At each joint of a robot's aluminium arm is an opening for greasing and setting. A removable lid closes it, two per robot and 6,000 a year.

From the joint's axis on the arm's flat face, with x toward the arm's middle:

- Close a Ø90 opening on the axis and a Ø5 hole at (−53.3, 30.8) mm.
- The arm ends at x = −61. Beyond it an end cap offers a slot 1.3 mm high that can hold the lid's edge.
- M4 threads in the arm at (46, ±27).
- The flat face is 96 mm wide.
- No load but a hand's push; no sealing, only dust and fingers kept out.
- It should match the arm's plain aluminium look and come off without removing the end cap.

A flat lid is enough, since nothing has to be sealed. I cut it by laser from 1 mm 5052 aluminium, which slips into the 1.3 mm slot and looks like the arm.

The square end reaches to x = −64, so 3 mm tuck under the end cap. That edge needs no screws; two at the other end hold the lid, and it slides out once they are removed.

The width of 94 mm covers the Ø90 opening by 2 mm on each side and stays 1 mm inside the flat face. Toward the arm's middle the outline is an arc of 63 mm radius about the joint. It leaves 9.7 mm from each screw's centre to the edge. The square end also covers the small hole at −53 mm, which a full disc of that radius would leave partly open.

The model, in CadQuery:

```python
"""Access cover."""

import math

import cadquery as cq

CLEAR = {3: 3.4, 4: 4.5, 5: 5.5, 6: 6.6}
ARM_END = 61
LID_T, LID_W, LID_R, LID_TUCK, LID_SCREW = 1, 94, 63, 3, (46, 27)


def both_sides(points):
    return [(x, side * y) for x, y in points for side in (1, -1)]


ARM_TOP_TAPS = both_sides([LID_SCREW])

back = -(ARM_END + LID_TUCK)
half_w = LID_W / 2
arc_x = math.sqrt(LID_R**2 - half_w**2)  # where the round end meets the straight sides

result = (
    cq.Workplane("XY")
    .moveTo(back, -half_w)
    .lineTo(arc_x, -half_w)
    .threePointArc((LID_R, 0), (arc_x, half_w))
    .lineTo(back, half_w)
    .close()
    .extrude(LID_T)
    .edges("|Z and <X")
    .fillet(4)
    .faces(">Z")
    .workplane(origin=(0, 0, LID_T))
    .pushPoints(ARM_TOP_TAPS)
    .hole(CLEAR[4])
)
```
